This part bridges the front of a miniature grand's case and carries the raised music desk. It should look like two side tables with a lower middle.

Zero is the rim's top, on the centre line, at the front end of two rebates; x runs to the tail. The rebates are 3.2 mm deep and 19.4 mm long. They lie between the rim's inner faces, at y = ±50.5, and y = ±52.3. The frame's bars below reach z = -5.

The desk has a tab 40 mm wide, 1.6 thick and 2 long, with its front face at x = 3.3. Two feet, 1.8 mm square and 0.8 long, are centred at x = 19.5, y = ±28.5. Tab and feet start from a surface at z = -2.6. The desk's panel stands on it too, between the side tables, and is 62 mm wide at its foot. A finger's push on the desk presses each foot with about 8.5 N. Viewers should see the frame behind the desk. Make 60 a year.

The desk wants its seats at z = -2.6 and the rebates want the ends at the rim's top, so the shelf has two levels: side tables at the rim and a sunk tray between them.

The ends are 3.2 mm thick and fill the rebates flush, with about 1.4 mm of bearing on each side. Between the rims the tables are sunk 0.8 mm, which leaves 2.4 mm.

The tray is 2 mm thick, so its underside stays 0.4 mm above the bars. An opening of 11 x 51 mm shows the frame, between a front bar 8 mm wide and a rear rail of 3 mm. The tab gets a through slot and the feet get seats 1 mm deep, all with 0.2 mm a side for glue.

It is a resin print, tables upward, with the support marks on the hidden underside.

The part in CadQuery (millimetres):

```python
"""Music shelf; x = 0 is its front edge, 0.2 mm behind the front end of the rebates."""

import cadquery as cq

GAP = 0.2
PLAY = 0.4
CASE_H = 33
HALF_W = 54
WALL = 3.5
SEAM_X = 20.5
REBATE = 1.8
TABLE_L, TABLE_Y, TABLE_T, TABLE_SUNK = 19, 32.5, 3.2, 0.8
TRAY_TOP, TRAY_T, TRAY_L, TRAY_FRONT, TRAY_RAIL = 30.4, 2, 22, 8, 3
DESK_X = 23.8
DESK_TAB_W, DESK_TAB_T, STRUT_SEAT = 40, 1.6, 0.8
STRUT_Y = 28.5
STRUT_X = 40
STRUT_T = 1.8
SHELF_X, SHELF_HALF = SEAM_X + GAP, HALF_W - WALL + REBATE - PLAY
SIDES = (-1, 1)
BACK = (False, True)
BACK_UP = (*BACK, False)

tray = TRAY_TOP - CASE_H

# two side tables, a step below the rim; their ends fill its rebates
tables = (
    cq.Workplane("XY", origin=(0, 0, -TABLE_T))
    .box(TABLE_L, 2 * SHELF_HALF, TABLE_T, centered=BACK_UP)
    .cut(
        cq.Workplane("XY", origin=(0, 0, -TABLE_T))
        .box(TABLE_L, 2 * TABLE_Y, TABLE_T, centered=BACK_UP)
    )
    .cut(
        cq.Workplane("XY", origin=(0, 0, -TABLE_SUNK))
        .box(TABLE_L, 2 * (HALF_W - WALL), TABLE_SUNK, centered=BACK_UP)
    )
)

# the sunk tray between them, open behind the desk
sunk_tray = (
    cq.Workplane("XY", origin=(0, 0, tray))
    .rect(TRAY_L, 2 * (TABLE_Y + TRAY_RAIL), centered=BACK)
    .moveTo(TRAY_FRONT, 0)
    .rect(TRAY_L - TRAY_FRONT - TRAY_RAIL, 2 * (STRUT_Y - TRAY_RAIL), centered=BACK)
    .extrude(-TRAY_T)
)

# slot for the desk's tab and seats for its struts
slot = (
    cq.Workplane("XY", origin=(DESK_X - GAP - SHELF_X, 0, tray - TRAY_T))
    .box(DESK_TAB_T + 2 * GAP, DESK_TAB_W + 2 * GAP, TRAY_T, centered=BACK_UP)
)
seats = (
    cq.Workplane("XY", origin=(0, 0, tray))
    .pushPoints([(STRUT_X - SHELF_X, side * STRUT_Y) for side in SIDES])
    .rect(STRUT_T + 2 * GAP, STRUT_T + 2 * GAP)
    .extrude(-(STRUT_SEAT + GAP))
)

result = tables.union(sunk_tray).cut(slot).cut(seats)
```
